The front end of a small air cylinder needs a plate that the piston's return spring can push against. Positions are from the cylinder's axis.
- Cylinder face: 24 mm wide, from 15.5 above the axis to 19.8 below, with an oval bore of 21 × 27 mm.
- Four M3 screws on 17.5 × 25 mm, centred on the axis, pass through from a front cover into the cylinder.
- A 17 mm round cam passes through along the axis, without touching.
- The spring is 20 mm outside, of 1.25 mm wire, and pushes forward with 18 N at rest and 28 N at full stroke.
- If air at 0.5 MPa comes on while the tool has no blades in, the piston runs on until it stops on the plate with 236 N, half above the centre hole and half below. The front cover backs the plate along both sides, with 20.8 mm between.
- With the cover and its screws off, the plate must stay on. The cylinder has two M2 threads for this, 5.3 mm either side of centre and 14.2 below the axis.
- Nothing may stand below the cylinder's underside.
- Annual need: 3,000.

Everything here lies in one plane, so this is a flat blank, laser-cut from 1.6 mm DC01 and plated. It follows the cylinder's outline and so stays above its underside.

The centre hole is a compromise between cam and spring. At 17.8 mm it clears the cam by 0.4 mm a side and still leaves 1.1 mm of the 1.25 mm wire resting on the plate.

With the cover off, two M2 screws near the bottom hold it. The 18 N of the spring tries to tip the plate about its lower edge: 18 × 19.8/5.6 = 64 N, or 32 N per screw, which is little for an M2. The bending in the plate at those holes is about 30 MPa.

The piston's 236 N, with the cover on and no blades in, is the heavier load. The strip above the centre hole is the narrower, 15.5 − 8.9 = 6.6 mm, and takes half: 118 × 20.8/8 = 307 N·mm on 6.6 × 1.6²/6 = 2.8 mm³, or about 109 MPa. DC01 may yield from 140 MPa, so the plate holds the standing force. The blow as the piston lands comes on top and is not in this sum. Even without a run-up, a force that comes on all at once counts double, 2 × 109 = 218 MPa, and DC01 may bend under that. The plate must therefore be cut from S355 instead, also 1.6 mm thick, which yields from 355 MPa. What the run-up adds is still open: with no blades in, let the piston land 20 times at 0.5 MPa, then lay a straightedge across the plate. If it has bent, the air to the cylinder must be throttled.

The M3 holes are 3.3 mm and the M2 holes 2.2 mm, plain clearance, since the threads are in the cylinder.

The part in FreeCAD (millimetres):

```python
"""Head plate."""

import FreeCAD as App
import Part
from FreeCAD import Vector

AXIS_Z = 23  # the cylinder's axis, above the underside of the bracket that carries it
SHEET = 1.6
M2_CLEAR, M3_CLEAR = 2.2, 3.3
BARREL_W = 24
BARREL_TOP = 15.5
FLOOR_GAP = 1.6  # from the top of that bracket's floor, also SHEET thick, to the cylinder's underside
BARREL_BOTTOM = SHEET + FLOOR_GAP - AXIS_Z
BARREL_R = 3
EDGE_R = 0.5
SCREW_PITCH_X, SCREW_PITCH_Y = 17.5, 25
PLATE_SCREW_PITCH, PLATE_SCREW_Y = 10.6, -14.2  # two M2 keep the head plate on against the piston spring while the cover is off
CAM_HOLE = 17.8  # in the head plate, clear of the cam
CORNERS = [(sx * SCREW_PITCH_X / 2, sy * SCREW_PITCH_Y / 2) for sy in (1, -1) for sx in (1, -1)]
PLATE_HOLES = [(side * PLATE_SCREW_PITCH / 2, PLATE_SCREW_Y) for side in (1, -1)]


def body_outline(bottom=BARREL_BOTTOM):
    """The cylinder's outline, which the plate follows."""
    x = BARREL_W / 2
    z = Vector(0, 0, 1)
    arcs = [
        Part.makeCircle(BARREL_R, Vector(x - BARREL_R, BARREL_TOP - BARREL_R, 0), z, 0, 90),
        Part.makeCircle(BARREL_R, Vector(-x + BARREL_R, BARREL_TOP - BARREL_R, 0), z, 90, 180),
        Part.makeCircle(EDGE_R, Vector(-x + EDGE_R, bottom + EDGE_R, 0), z, 180, 270),
        Part.makeCircle(EDGE_R, Vector(x - EDGE_R, bottom + EDGE_R, 0), z, 270, 360),
    ]
    edges = []
    for arc, following in zip(arcs, arcs[1:] + arcs[:1]):
        edges += [arc, Part.makeLine(arc.Vertexes[-1].Point, following.Vertexes[0].Point)]
    return Part.Face(Part.Wire(edges))


plate = body_outline().extrude(Vector(0, 0, SHEET))
holes = [Part.makeCylinder(CAM_HOLE / 2, SHEET)]
holes += [Part.makeCylinder(M2_CLEAR / 2, SHEET, Vector(x, y, 0)) for x, y in PLATE_HOLES]
holes += [Part.makeCylinder(M3_CLEAR / 2, SHEET, Vector(x, y, 0)) for x, y in CORNERS]
plate = plate.cut(holes)

result = plate
Part.show(result)
```
